- Holds the top eye of a shock absorber away from the plate that carries it, on a model buggy.
- Datum: the plate's face, distances outward.
- Eye: centre at 12.5 mm, 6 mm wide. It swings on a bush, 4.9 mm across, whose near end is at 9.4 mm.
- An M3 screw runs through plate, this part and bush, with a nut at the far end.
- Plate: a groove 5.2 mm wide and 0.8 mm deep runs through the screw hole, almost square to the load.
- The shock's cap has a shoulder 5 mm from the eye's axis, which swings round this part.
- Load at the eye's centre: 320 N across the screw, in a hard landing.
- Outdoor use, mud and water.
- 12,000 a year.

The load hangs 12.5 mm out from the plate, so the foot sees 320 × 12.5 = 4,000 N mm. A bare M3 screw would bend. A tube clamped by the screw carries the moment instead.

The tube is 9.4 mm long, from plate to bush, with a 3.2 mm bore. Its foot is 9 mm across, which bridges the 5.2 mm groove with almost 2 mm of seat on each side. Stress there is 4,000/70 = 57 MPa, low for 6061-T6 aluminium. Only the two strips beside the groove bear on the plate: 19.6 mm², with a section modulus of 50.6 mm³ against the load. The screw must pull with about 4,000 × 19.6/50.6 = 1,550 N to keep the foot's edge from lifting, which an M3 can do. The opposite edge then presses with 2 × 4,000/50.6 = 158 MPa, still below the alloy's yield of about 275 MPa.

Towards the eye the tube narrows to 8 mm, which leaves 1 mm to the cap's shoulder as the shock swings. Its end face also keeps the eye in place sideways. It is a simple turned part, anodised.

The part in CadQuery (millimetres):

```python
"""Standoff. The origin is the eye's centre and z points outward; the plate's face is at z = -12.5."""

import cadquery as cq

STANDOFF = 12.5
BUSH_L = 6.2

result = (
    cq.Workplane("XZ")
    .polyline([
        (1.6, -STANDOFF),
        (4.5, -STANDOFF),
        (4.5, -9),
        (4, -8),
        (4, -BUSH_L / 2),
        (1.6, -BUSH_L / 2),
    ])
    .close()
    .revolve(360, (0, 0, 0), (0, 1, 0))
)
```
